- Carries a cleanroom pre-aligner's drives and edge sensor; part of the earthed frame.
- Coordinates from the middle of its underside, y rearward.
- Walls: grooves 6.5 high, floors 141 apart; M2.5 screws at x 0, ±103.5.
- Spindle housing: pilot 38 at (65.5, 0), M3 on radius 24.5 at 45°. A hand may press 20 N at radius 153.
- Rotation motor, below: M4 at x 64.4 and 82.4, y 48.9 and 59.9.
- Lead screw bearing, below: collar 24 at (4, 0), M3 on radius 15 at 0°; stop, M4 (4, 24).
- Switches, M3: (58.5, -52), (58.5, -61), (-14.6, -28), (-34.6, -28); lamp: (-84.5, ±13).
- Lift guide, below: 3 mm dowels (-42, ±7), M4 (-42, ±13). Its carriage, 8 x 30, passes at (-20, 0), and the carriage's switch flag, 1.2 x 38, at (-24.6, -5).
- Sensor pedestal: 3 mm dowels (-97, ±17), M4 (-122, ±16) and (-72, ±16). Its beam, at (-84.5, 0), must stay 150 from the spindle.
- Cables: the sensor's passes at (-119.4, 0), the upper lift switch's at (-25, -50); ties, below: M3 (-62, -52), (10, -52) and (-104, 30).
- 150 a year.

The sensor measures the wafer's rim from the spindle's axis, so their distance of 150 mm should depend on few parts. One plate therefore carries the spindle's 38 mm bore and the sensor's dowel holes. It also holds the lift, and both drives can be built and tested on it before it goes into the box.

It is 6.35 mm 6061-T6 plate, 268 x 141 mm, milled, and nickel plated to keep the frame conducting. The long edges lie in the walls' grooves and have M2.5 threads 7 mm deep.

A hand on a wafer support tips the spindle housing with 20 x 153 = 3,060 N mm. The housing's screws face each other across 49 mm, so with the hand in line with two of them, one thread takes about 3,060 / 49 = 62 N.

Dowel holes are 2.98 mm, to grip 3 mm pins. A window of 15 x 38 mm lets the lift's carriage through, and an 8 mm hole the sensor's light.

The part in CadQuery (millimetres):

```python
"""Deck. Carries both drives and the sensor"""

import math
import cadquery as cq

PLATE = 6.35
SHEET = 1.2
PRESS = 0.02  # comes off the holes that grip a dowel
FRAME_DOWEL_D = 3
EDGE = 0.4
PITCH = {2: 0.4, 2.5: 0.45, 3: 0.5, 4: 0.7, 5: 0.8, 8: 1.25}
CLEAR = {2: 2.4, 2.5: 2.9, 3: 3.4, 4: 4.5}
BASE_W = 155
WALL_T = 8
WALL_Y = BASE_W / 2
INNER_Y = WALL_Y - WALL_T
FRAME_SCREW_X = (-103.5, 0, 103.5)
EDGE_THREAD = 7  # depth of the threads in the plates' edges
DECK_L, DECK_GROOVE = 268, 1  # it lies in a groove of each wall
DECK_Y = INNER_Y + DECK_GROOVE
AXIS_X = 65.5
WAFER_D = 300
HOUSING_PILOT = 38
HOUSING_SCREW_R = 24.5
QUARTERS = (45, 135, 225, 315)
BELT_CENTRES = 64.94
BELT_ANGLE = 45
MOTOR_X = AXIS_X + BELT_CENTRES * math.cos(math.radians(BELT_ANGLE))
MOTOR_Y = BELT_CENTRES * math.sin(math.radians(BELT_ANGLE))
MOTOR_POSTS = [(x, y) for x in (-29, -47) for y in (14, 3)]  # from the motor's axis; all within reach through a window in the rear wall, and outside the loop of the motor's belt
SWITCH_T = 6
SWITCH_HOLES = 20
SWITCH_HOLE_BACK = 9
BRACKET_T = 8
BRACKET_SCREW_Y = (-61, -52)
BRACKET_X = AXIS_X - SWITCH_T / 2 - BRACKET_T / 2
SCREW_X = 4
THRUST_COLLAR = 24
THRUST_SINK = 2
THRUST_BORE = 13
LANTERN_SCREW_R = 15
CARRIAGE_X = -24
BLOCK_H = 13
RAIL_X = CARRIAGE_X - BLOCK_H
COLUMN_T = 10
COLUMN_SCREW_Y = 13
COLUMN_DOWEL_Y = 7
COLUMN_X = RAIL_X - COLUMN_T / 2
STOP_X = SCREW_X
STOP_Y = 24
LIMIT_X, LIMIT_Y = CARRIAGE_X - SHEET / 2, -19
LIFT_WINDOWS = [(-22.5, 0, 15, 38, 3.5), (LIMIT_X, LIMIT_Y, 8, 15, 3.5)]  # in the deck, for carriage and flag: x, y, length, width, corner
BEAM_X = AXIS_X - WAFER_D / 2
POST_X = (-128.5, -110.3)
WIRE_X = sum(POST_X) / 2
PEDESTAL_X = -97
PEDESTAL_SCREWS = [(x, y) for x in (-122, -72) for y in (-16, 16)]
PEDESTAL_DOWELS = [(PEDESTAL_X, -17), (PEDESTAL_X, 17)]
BOARDS = {  # middle x, y; holes from the middle
    "Lamp board": ((BEAM_X - 8, 0), [(8, -13), (8, 13)]),
}
LAMP_HOLE, WIRE_HOLE = 8, 12
CABLE_WINDOWS = [(-25, -50, 24, 14)]  # x, y, length, width
DECK_TIES = [(-62, -52, 0), (10, -52, 0), (-104, 30, 90)]


def ring(radius, angles, turn=0, x=0):
    return [(x + radius * math.cos(math.radians(a + turn)), radius * math.sin(math.radians(a + turn))) for a in angles]


def board_holes(name):
    (x, y), holes = BOARDS[name]
    return [(x + u, y + v) for u, v in holes]


COLUMN_SCREWS = [(COLUMN_X, -COLUMN_SCREW_Y), (COLUMN_X, COLUMN_SCREW_Y)]
COLUMN_DOWELS = [(COLUMN_X, -COLUMN_DOWEL_Y), (COLUMN_X, COLUMN_DOWEL_Y)]
MOTOR_STANDOFFS = [(MOTOR_X + x, MOTOR_Y + y) for x, y in MOTOR_POSTS]
BRACKET_SCREWS = [(BRACKET_X, y) for y in BRACKET_SCREW_Y]
LIMIT_SCREWS = [(LIMIT_X + side * SWITCH_HOLES / 2, LIMIT_Y - SWITCH_HOLE_BACK) for side in (-1, 1)]

# blind threads in one long edge; the tap drill goes three pitches deeper
thread_points = [(x, 0) for x in FRAME_SCREW_X]
threads = (
    cq.Workplane("XZ", origin=(0, -DECK_Y, PLATE / 2))
    .pushPoints(thread_points)
    .circle(2.5 / 2)
    .extrude(-EDGE_THREAD)
    .pushPoints(thread_points)
    .circle((2.5 - PITCH[2.5]) / 2)
    .extrude(-(EDGE_THREAD + 3 * PITCH[2.5]))
)

# seat of the thrust collar in the underside, with its lead-in
thrust_seat = (
    cq.Workplane("XZ", origin=(SCREW_X, 0, 0))
    .polyline([
        (0, 0),
        (THRUST_COLLAR / 2 + EDGE, 0),
        (THRUST_COLLAR / 2, EDGE),
        (THRUST_COLLAR / 2, THRUST_SINK),
        (0, THRUST_SINK),
    ])
    .close()
    .revolve(360, (0, 0), (0, 1))
)

deck = (
    cq.Workplane("XY")
    .box(DECK_L, 2 * DECK_Y, PLATE, centered=(True, True, False))
    .edges("|Z")
    .fillet(3)
    .cut(threads)
    .cut(threads.mirror("XZ"))
    .cut(thrust_seat)
)

deck = (
    deck.faces(">Z")
    .workplane(origin=(0, 0, 0))
    # rotation drive
    .pushPoints([(AXIS_X, 0)])
    .cskHole(HOUSING_PILOT, HOUSING_PILOT + 2 * EDGE, 90)
    .pushPoints(ring(HOUSING_SCREW_R, QUARTERS, x=AXIS_X))
    .hole(3)  # M3
    .pushPoints(MOTOR_STANDOFFS)
    .hole(4)  # M4
    .pushPoints(BRACKET_SCREWS)
    .hole(CLEAR[3])
    # lift drive
    .pushPoints([(SCREW_X, 0)])
    .hole(THRUST_BORE)
    .pushPoints(ring(LANTERN_SCREW_R, QUARTERS, 45, SCREW_X) + LIMIT_SCREWS)
    .hole(CLEAR[3])
    .pushPoints(COLUMN_SCREWS)
    .hole(CLEAR[4])
    .pushPoints(COLUMN_DOWELS)
    .hole(FRAME_DOWEL_D - PRESS)
    .pushPoints([(STOP_X, STOP_Y)])
    .hole(4)  # M4
    # sensor
    .pushPoints(PEDESTAL_SCREWS)
    .hole(CLEAR[4])
    .pushPoints(PEDESTAL_DOWELS)
    .hole(FRAME_DOWEL_D - PRESS)
    .pushPoints([(BEAM_X, 0)])
    .hole(LAMP_HOLE)
    .pushPoints([(WIRE_X, 0)])
    .hole(WIRE_HOLE)
    # lamp and cable ways
    .pushPoints(board_holes("Lamp board") + [tie[:2] for tie in DECK_TIES])
    .hole(3)  # M3
)

for x, y, length, width, corner in LIFT_WINDOWS:
    window = cq.Workplane("XY", origin=(x, y, 0)).rect(length, width).extrude(PLATE).edges("|Z").fillet(corner)
    deck = deck.cut(window)
for x, y, length, width in CABLE_WINDOWS:
    deck = deck.cut(cq.Workplane("XY", origin=(x, y, 0)).slot2D(length, width).extrude(PLATE))

result = deck
```
